- Needed: a removable shelf for a drone's electronics, 100 a year.
- Datum: x aft from the nose, y to the right of the centreline. The shelf's underside is level, at z 418.
- It slides aft through a frame opening 211 mm wide, between side walls at y ±106.
- Front support: a wooden cleat, screwed from above at x 756.75, y ±35, with 2.9 mm screws.
- Rear support: two clips hold the corners from x 929 to 938.5, y ±82 to ±106. Their slots are 1.96 mm high.
- A circuit board stands on four M3 screws at x 780 and 892, y -94 and -22.
- Two backup batteries, each 34 × 100 mm, lie across the front at x 734. Small boxed units stick to the rest.
- Load: about 0.6 kg at 3 g, 18 N.
- Petrol engine vibration, -10 to 45 °C.

The shelf has to slide in, stay quiet under vibration and insulate the electronics on it. Phenolic laminate does this as a flat sheet, and a router cuts the outline and every hole in one clamping. A laser would char the edges, and char conducts.

The sheet is 2 mm thick. The rear clips are 0.04 mm tighter, to nip the corners so that only the front needs screws. That alone wouldn't do: bought sheet varies by about 0.2 mm either way, so a thin one would have up to 0.16 mm of play and rattle, and a thick one would be up to 0.24 mm too thick to enter. So before the electronics go on, the last 10 mm of both rear corners are fitted to their clips, sanded if thick or built up with thin polyimide tape if loose, until they push in by hand without play. A spare shelf is fitted to its drone in the same way.

The plate is 223 × 208 mm, from x 715 to 938. That leaves 1.5 mm a side in the frame opening and 2 mm to the walls. The 6 mm corner radii help it find its way in.

Two 3.4 mm holes meet the cleat, and four more take the board's screws from below. Between those four, a 92 × 52 mm opening saves about 13 g and leaves the board's underside open. The rest stays plain, because the units are stuck down and may be moved.

The part in build123d (millimetres):

```python
"""Avionics tray. x and y are the drone's; z = 0 is the shelf's underside, which lies at z 418 in the drone."""

from build123d import *

SIDES = (-1, 1)  # left, right in y; front, rear in x
CLEAR = {2.2: 2.5, 3: 3.4, 4: 4.5, 5: 5.5, 6: 6.6}
FRAMES = {"nose": (184, 6), "bay": (500, 6), "seam": (765.5, 9), "tank": (1190, 4), "fire": (1421, 9)}  # front face, thickness
TRAY_T = 2  # bought sheet, 1.8 to 2.2: the last 10 of both rear corners are fitted to their clips by hand
CLEAT_SIZE, CLEAT_PITCH = (17.5, 100, 12), 70
SHELF_X = (715, 938)
SHELF_HALF = 104
BOARD_AT = (836, -58)
BOARD_HOLES = (112, 72)


def cleat_x(frame, face):
    """The middle of a cleat on a frame's front (-1) or rear (1) face."""
    x, t = FRAMES[frame]
    return x + t / 2 + face * (t + CLEAT_SIZE[0]) / 2


def cleat_holes(*places):
    return [(x, side * CLEAT_PITCH / 2) for x in places for side in SIDES]


def board_holes():
    return [(BOARD_AT[0] + i * BOARD_HOLES[0] / 2, BOARD_AT[1] + j * BOARD_HOLES[1] / 2) for i in SIDES for j in SIDES]


with BuildPart() as tray:
    with BuildSketch():
        with Locations((sum(SHELF_X) / 2, 0)):
            RectangleRounded(SHELF_X[1] - SHELF_X[0], 2 * SHELF_HALF, 6)
        with Locations(*cleat_holes(cleat_x("seam", -1)), *board_holes()):
            Circle(CLEAR[3] / 2, mode=Mode.SUBTRACT)
        with Locations(BOARD_AT):
            RectangleRounded(BOARD_HOLES[0] - 20, BOARD_HOLES[1] - 20, 8, mode=Mode.SUBTRACT)
    extrude(amount=TRAY_T)

result = tray.part
```
